Technicians need to adjust the arm clutches and the neck belt of a robot without taking its back off. The white ABS back shell has an opening for this, 236 wide and 90 high with 12 mm corners. Please design its cover.

From the opening's middle, four M4 threaded bushes sit in the shell at ±129 sideways and ±36 in height. The shell is flat for about 285 x 120 round the opening and curves away beyond that. An emergency stop button, 40 mm across, has its centre 82 below the datum and must stay free to grip.

The cover carries no load beyond a hand leaning on it. It is in plain sight and comes off perhaps twice a year. Quantity: 1,000 a year.

A flat opening in a flat area needs only a flat plate. I have it cut on a CNC router from 3 mm white ABS sheet, which matches the shell and needs no tool of its own; a mould would gain nothing on a shape like this. A laser is out: it melts and browns the edge of ABS, and the fumes contain hydrogen cyanide.

The plate is 280 x 110 with 12 mm corners. It laps the opening by 22 mm at the sides and 10 above and below. The four 4.5 mm holes at 258 x 72 then lie midway in the side laps, 11 mm from the plate's edge and 11 from the opening's.

At this size the plate stays on the flat of the shell. Its lower edge is 55 below the middle, which leaves 7 mm to the stop button's rim.

CAD program (build123d, mm):

```python
"""Shoulder hatch."""

from build123d import *

WALL = 3  # thickness of the sheet
CLEAR = {2.5: 2.9, 3: 3.4, 4: 4.5, 5: 5.5, 6: 6.6, 8: 9, 10: 11}  # ISO 273 clearance holes
SHOULDER_HATCH = (280, 110)
SHOULDER_HATCH_PITCH = (258, 72)


def corners(w, h, u=0, v=0):
    return [(u + a * w / 2, v + b * h / 2) for b in (-1, 1) for a in (-1, 1)]


def drilled(*patterns):
    """Cuts (diameter, spots) patterns out of the sketch in hand."""
    for d, spots in patterns:
        with Locations(*spots):
            Circle(d / 2, mode=Mode.SUBTRACT)


with BuildPart() as part:
    with BuildSketch():
        RectangleRounded(*SHOULDER_HATCH, 12)
        drilled((CLEAR[4], corners(*SHOULDER_HATCH_PITCH)))
    extrude(amount=WALL)

result = part.part
```
